- Job: carry 30 A at 1,500 V DC from a mating pin to a lead, inside a connector's narrow nose.
- Datum: the plane where four plastic tines catch it from behind; + is toward the mate.
- Housing: bore 6.0 to 6.15 mm, ending at +24 in a lip with a 4.4 mm hole.
- Pin: 4.0 mm, comes in through the lip; its tip reaches +15.5.
- Spring band: a rolled octagon, 6.5 mm long, about 5.07 mm over its corners when free. It goes in from the front and must not come out with the pin.
- Tines: close to 4.3 mm at the datum, open to 6.4 mm at −10. The contact can arrive at any angle.
- Lead: 4 mm², 56 strands of 0.3 mm; pull 80 N.
- 200,000 a year.

The nose leaves 6.0 mm for everything, so the socket is a 5.8 mm tube 23.7 mm long, 0.3 mm short of the lip. Its full diameter runs back to the datum and forms the shoulder for the tines, the same at any angle.

The band sits in a 5.0 mm bore, slightly compressed so that its corners press on the wall. It rests on a step down to 4.3 mm. The rim is then curled in to 4.4 mm, which traps the band and still admits the pin. The bore is 12.5 mm deep, clear of the pin's tip.

The wall round the band is 0.4 mm, or 6.8 mm² of copper: 4.4 A/mm² at 30 A. CuCr1Zr conducts that well and is ductile enough to curl. The part is cold formed from wire and tinned.

The closed barrel, 4.2 mm outside and 2.9 mm inside, is crimped to a hexagon 3.3 mm across flats, which cuts the section of barrel and strands by 16%.

CAD program (FreeCAD, mm):

```python
"""Socket contact."""

import FreeCAD as App
import Part
from FreeCAD import Vector

STRANDS_D = 2.1  # 56 strands of 0.3, compacted in the crimp
CATCH_AT, PLAY, END_PLAY = 21, 0.1, 0.3
FEMALE_L = 24.5
NOSE_L = 22.5
LIP_D = 4.4
LIP_L = 2
CONTACT_D, EDGE = 5.8, 0.15
BARREL_D, BARREL_L, BARREL_BORE, BARREL_DEPTH = 4.2, 10, 2.9, 8  # closed crimp barrel for 4 mm2
CRIMP_AF, CRIMP_FROM, CRIMP_TO, CRIMP_RAMP = 3.3, -8.5, -3.5, 0.8
SOCKET_BORE, SOCKET_DEPTH, GUIDE_D, CURL_L = 5, 12.5, 4.3, 0.8
SOCKET_L = FEMALE_L + NOSE_L - LIP_L - END_PLAY - CATCH_AT
BAND_L = 6.5
BAND_AT = SOCKET_L - CURL_L - PLAY - BAND_L


def turned(*profile):
    """A solid of revolution about z from (diameter, z) corners."""
    points = [Vector(d / 2, 0, z) for d, z in profile]
    side = Part.Face(Part.makePolygon(points + points[:1]))
    return side.revolve(Vector(0, 0, 0), Vector(0, 0, 1), 360)


def barrel():
    """The rear of the profile, from the floor of the crimp barrel round to the shoulder."""
    floor, mouth = BARREL_DEPTH - BARREL_L, -BARREL_L
    waist = [(BARREL_BORE, CRIMP_TO + CRIMP_RAMP), (STRANDS_D, CRIMP_TO), (STRANDS_D, CRIMP_FROM), (BARREL_BORE, CRIMP_FROM - CRIMP_RAMP)]
    return [(0, floor), (BARREL_BORE, floor - 0.3), *waist, (BARREL_BORE, mouth + 0.5), (BARREL_BORE + 0.6, mouth),
            (BARREL_D, mouth), (BARREL_D, 0), (CONTACT_D - 2 * EDGE, 0), (CONTACT_D, EDGE)]


def socket_front():
    """The band drops in to a step, and the rim is curled over it."""
    floor, curl = SOCKET_L - SOCKET_DEPTH, SOCKET_BORE - LIP_D
    rim = [(CONTACT_D - curl, SOCKET_L), (LIP_D, SOCKET_L)]
    return [(CONTACT_D, SOCKET_L - CURL_L), *rim, (SOCKET_BORE, SOCKET_L - CURL_L), (SOCKET_BORE, BAND_AT), (GUIDE_D, BAND_AT), (GUIDE_D, floor + 0.4), (0, floor)]


front = socket_front()

solid = turned(*barrel(), *front)
corners = [(BARREL_D / 2 + PLAY, CRIMP_FROM - CRIMP_RAMP), (BARREL_D / 2 + PLAY, CRIMP_TO + CRIMP_RAMP), (CRIMP_AF / 2, CRIMP_TO), (CRIMP_AF / 2, CRIMP_FROM)]
points = [Vector(x, -BARREL_D / 2, z) for x, z in corners]
flat = Part.Face(Part.makePolygon(points + points[:1])).extrude(Vector(0, BARREL_D, 0))
for turn in range(30, 360, 60):
    solid = solid.cut(flat.rotated(Vector(0, 0, 0), Vector(0, 0, 1), turn))

result = solid.removeSplitter()
Part.show(result)
```
